Hand rails beside a standing patient rise from the floor and lean over at the top to meet an upright wall. This part closes the rail's open end and ties it to the wall; 240 a year. Datum: centre of the tube's end.
- Tube: stainless steel, 28 mm outside, 24 mm inside, leaning 30° from upright toward the wall.
- Wall: a flat vertical face, 30 mm from the datum measured level.
- An M5 thread, 14 mm deep, enters the wall 52 mm above the datum.
- A patient leaning on the rail near its top brings 300 N to this end.
- Hands slide over it, so there can be no sharp edge, and it is wiped with disinfectant.

The shape is a slanted cylinder with a mitre, a spigot and a stepped hole. Sintering it from PA12 needs no tool, and 240 a year wouldn't repay one. It is smoothed and painted.

The body carries on the tube's 28 mm outside and its 30° lean, and is cut off flush with the wall. A spigot 23.7 mm thick and 12 mm long goes into the tube, with 0.15 mm all round for adhesive.

The screw sits 52 mm up, where the tube's axis meets the wall, so the pull is central. Its head sinks into a 10 mm hole and bears on 6 mm of nylon, which leaves 10 mm of an M5x16 in the wall.

Left alone, the mitre would run out to a feather edge 80 mm up. The top is cut level at 77 mm and ends in a land 1.7 mm thick.

Hands slide over the mouth of the screw's 10 mm hole, which would come to a sharp 60° at its upper side, and over the land's rim. Both are rounded to 1 mm, which leaves 1.1 mm of the land flat. The hole also leaves a pocket 2 to 8 mm deep over the screw's head, which a cloth can't wipe, so it is filled flush with sanitary silicone once the screw is tight. To take the rail off, the silicone is cut out and afterwards renewed.

At the tube's end the load makes 300 x 60 = 18 N m, only 14 MPa in the solid spigot.

CAD program (FreeCAD, mm):

```python
"""Rail elbow."""

import math
import FreeCAD as App
import Part
from FreeCAD import Vector

WALL_W = 380
HAND_X, HAND_D, HAND_WALL, HAND_KNEE, HAND_LEAN, HAND_SLANT = 255, 28, 2, 1370, 30, 70
ELBOW_H = 77
X = Vector(1, 0, 0)
CLEAR = {3: 3.4, 4: 4.5, 5: 5.5, 6: 6.6, 8: 9, 10: 11, 12: 12.5}


def sin(degrees):
    return math.sin(math.radians(degrees))


def cos(degrees):
    return math.cos(math.radians(degrees))


def block(x0, x1, y0, y1, z0, z1):
    return Part.makeBox(x1 - x0, y1 - y0, z1 - z0, Vector(x0, y0, z0))


def rod(d, point, way, length):
    return Part.makeCylinder(d / 2, length, point, way)


SOCKET_Z = HAND_KNEE + HAND_SLANT * cos(HAND_LEAN)
SOCKET_BOLT = SOCKET_Z + 52


def make_rail_elbow():
    """Mitred end of a hand rail; its origin is the tube's end."""
    way, wall = Vector(-sin(HAND_LEAN), 0, cos(HAND_LEAN)), WALL_W / 2 - HAND_X + HAND_SLANT * sin(HAND_LEAN)
    down = way * -1
    bolt_z = SOCKET_BOLT - SOCKET_Z

    elbow = rod(HAND_D, way * 120, down, 120)  # from its top down, so that the cylinder's seam lies toward the wall, clear of the hole's mouth
    elbow = elbow.cut(block(-100, 50, -50, 50, ELBOW_H, ELBOW_H + 100))
    rim = [e for e in elbow.Edges if abs(e.CenterOfMass.z - ELBOW_H) < 0.01]
    elbow = elbow.makeFillet(1, rim)  # rim of the land
    elbow = elbow.fuse(rod(HAND_D - 2 * HAND_WALL - 0.3, Vector(0, 0, 0), down, 12)).removeSplitter()
    elbow = elbow.cut(block(wall - 80, wall, -20, 20, -20, 140))
    elbow = elbow.cut(rod(CLEAR[5], Vector(wall, 0, bolt_z), X, 30))
    elbow = elbow.cut(rod(10, Vector(wall + 6, 0, bolt_z), X, 30))  # filled flush with silicone over the screw's head
    mouth = [e for e in elbow.Edges
             if e.CenterOfMass.x > wall + 13 and abs(e.CenterOfMass.z - bolt_z) < 4]
    return elbow.makeFillet(1, mouth)  # mouth of the hole


result = make_rail_elbow()
Part.show(result)
```
